This shaft carries the rotor of a servomotor: 9 N m peak, 3,000 rpm, 300 a year. Stations run rearward from the motor's mounting face.

- -35 to -16.5 mm: a split hub with a 19 mm bore is clamped on and must slide off again.
- -2.5 to 4.5 mm: a rubber lip seal for a 20 mm shaft.
- 6 to 18 mm: bearing 20 x 42 x 12, fitted from the front; it locates the shaft.
- 24 to 54 mm: rotor body with a 24 mm bore, pressed on from the rear.
- 56 to 66 mm: bearing 17 x 35 x 10, from the rear.
- 69.5 to 85.5 mm: resolver rotor, 10 mm bore, held endwise by an M4 screw and a washer.

The rotor runs 0.5 mm from the stator, so all seats must be in line.

Torque hardly loads it: 9 N m in 19 mm is 16 × 9,000/(π × 19³) = 7 MPa. Bores and seats set the diameters. The steel is 42CrMo4 because it can be hardened where the seal's lip rubs.

The shaft is turned from both ends and then ground on all seats in one holding, which puts them in line. Undercuts at four shoulders let the wheel run out and the parts sit flat. That holding needs a centre in each end: a plain front end and a bare M4 hole would give the grinder nothing to run on, and seats ground in two holdings would be out of line by the error between them. So each end has a 60° centre, 6.7 mm wide at the face, the rear one in the mouth of the M4 hole. There it takes the first 2.3 mm of the 10 mm of thread and leaves 7.7 mm.

A 26 mm collar from 18 to 24 mm is the one high point: the front bearing stops on one face, the rotor body on the other. Behind it every step gets smaller, so each part passes freely to its seat. The bearing seats are 0.01 mm over size, the rotor's 0.035 mm, and the clamped end 0.02 mm under.

The shaft stops at 85 mm, 0.5 mm short of the resolver rotor's end, so the washer clamps that rotor and not the shaft.

The model, in CadQuery:

```python
"""Motor shaft."""

import math

import cadquery as cq

LEAD_IN = 0.5  # chamfer of bores, spigots and shaft ends
SEAT_GRIP = 0.01  # bearing seats on the shafts, k5
YOKE_GRIP = 0.035
SLIP_PLAY = 0.02  # off a shaft that is clamped
UNDERCUT_R, UNDERCUT_DEPTH = 0.5, 0.25  # run-out for the grinding wheel at a shoulder
PITCH = {2: 0.4, 3: 0.5, 4: 0.7, 5: 0.8, 6: 1, 8: 1.25}  # metric coarse
BEARINGS = {6003: (17, 35, 10), 6004: (20, 42, 12), 6805: (25, 37, 7), 7005: (25, 47, 12)}  # bore, outside, width
PILOT_H = 3
FRONT_BORE, _, FRONT_W = BEARINGS[6004]
REAR_BORE, _, REAR_W = BEARINGS[6003]
FRONT_BEARING_AT = 6
REAR_WEB_T = 1.8
STACK_AT = 24
LAMINATION_T = 0.5
LAMINATIONS = 60
YOKE_BORE, YOKE_COLLAR_D, REAR_SHOULDER_D, REAR_SHOULDER_L = 24, 26, 21, 2
MOTOR_SHAFT_D, MOTOR_SHAFT_L = 19, 35
WAVE_H = 1.7
RESOLVER_L = 16
RESOLVER_BORE = 10
RESOLVER_SHOULDER_D = 14
END_THREAD, END_DRILL = 10, 13  # M4 in the shaft's end
CENTRE_D, CENTRE_PILOT_D, CENTRE_DEPTH = 6.7, 3.15, 7  # a 60 degree centre in each end, for grinding
STACK_L = LAMINATIONS * LAMINATION_T
REAR_BEARING_AT = STACK_AT + STACK_L + REAR_SHOULDER_L
RESOLVER_AT = REAR_BEARING_AT + REAR_W + WAVE_H + REAR_WEB_T
MOTOR_SHAFT_END = RESOLVER_AT + RESOLVER_L - 0.5  # short of the resolver's rotor, so that the screw clamps it

EASE = 0.3  # chamfer of the seats
COLLAR_AT = FRONT_BEARING_AT + FRONT_W
STACK_END = STACK_AT + STACK_L
REAR_SEAT_END = REAR_BEARING_AT + REAR_W + LEAD_IN
OUTPUT_R = (MOTOR_SHAFT_D - SLIP_PLAY) / 2
FRONT_R = (FRONT_BORE + SEAT_GRIP) / 2
YOKE_R = (YOKE_BORE + YOKE_GRIP) / 2
REAR_R = (REAR_BORE + SEAT_GRIP) / 2
RESOLVER_R = (RESOLVER_BORE - SLIP_PLAY) / 2


def undercut(profile, r, z):
    """The profile, carried on along radius r through an undercut with its lowest point at z."""
    half = math.sqrt(UNDERCUT_R**2 - (UNDERCUT_R - UNDERCUT_DEPTH) ** 2)
    return profile.lineTo(r, z - half).threePointArc((r - UNDERCUT_DEPTH, z), (r, z + half))


def drilled(d, depth, thread):
    """A blind hole below z = 0, with the drill's point; tapped, it has the major diameter as deep as its thread."""
    core = d - PITCH[d]
    return (
        cq.Workplane("XZ")
        .polyline([
            (0, -depth - 0.3 * core), (core / 2, -depth), (core / 2, -thread),
            (d / 2, -thread), (d / 2, 0), (0, 0),
        ])
        .close()
        .revolve(360, (0, 0), (0, 1))
    )


# output end and front bearing seat
profile = (
    cq.Workplane("XZ")
    .moveTo(0, -MOTOR_SHAFT_L)
    .lineTo(OUTPUT_R - LEAD_IN, -MOTOR_SHAFT_L)
    .lineTo(OUTPUT_R, -MOTOR_SHAFT_L + LEAD_IN)
    .lineTo(OUTPUT_R, -PILOT_H)
    .lineTo(FRONT_R - EASE, -PILOT_H)
    .lineTo(FRONT_R, -PILOT_H + EASE)
)
profile = undercut(profile, FRONT_R, COLLAR_AT - UNDERCUT_R)

# collar and yoke seat
profile = (
    profile.lineTo(FRONT_R, COLLAR_AT)
    .lineTo(YOKE_COLLAR_D / 2, COLLAR_AT)
    .lineTo(YOKE_COLLAR_D / 2, STACK_AT)
    .lineTo(YOKE_R, STACK_AT)
)
profile = undercut(profile, YOKE_R, STACK_AT + UNDERCUT_R)

# rear shoulder and bearing seat
profile = (
    profile.lineTo(YOKE_R, STACK_END - EASE)
    .lineTo(YOKE_R - EASE, STACK_END)
    .lineTo(REAR_SHOULDER_D / 2, STACK_END)
    .lineTo(REAR_SHOULDER_D / 2, REAR_BEARING_AT)
    .lineTo(REAR_R, REAR_BEARING_AT)
)
profile = undercut(profile, REAR_R, REAR_BEARING_AT + UNDERCUT_R)

# resolver shoulder and seat
profile = (
    profile.lineTo(REAR_R, REAR_SEAT_END - EASE)
    .lineTo(REAR_R - EASE, REAR_SEAT_END)
    .lineTo(RESOLVER_SHOULDER_D / 2, REAR_SEAT_END)
    .lineTo(RESOLVER_SHOULDER_D / 2, RESOLVER_AT)
    .lineTo(RESOLVER_R, RESOLVER_AT)
)
profile = undercut(profile, RESOLVER_R, RESOLVER_AT + UNDERCUT_R)
profile = (
    profile.lineTo(RESOLVER_R, MOTOR_SHAFT_END - LEAD_IN)
    .lineTo(RESOLVER_R - LEAD_IN, MOTOR_SHAFT_END)
    .lineTo(0, MOTOR_SHAFT_END)
    .close()
)

shaft = (
    profile.revolve(360, (0, 0), (0, 1))
    .cut(drilled(4, END_DRILL, END_THREAD).translate((0, 0, MOTOR_SHAFT_END)))
    # at the rear, the pilot lies within the M4 hole
    .faces(">Z").workplane(origin=(0, 0, 0))
    .cskHole(CENTRE_PILOT_D, CENTRE_D, 60, CENTRE_DEPTH)
    .faces("<Z").workplane(origin=(0, 0, 0))
    .cskHole(CENTRE_PILOT_D, CENTRE_D, 60, CENTRE_DEPTH)
)

result = shaft
```
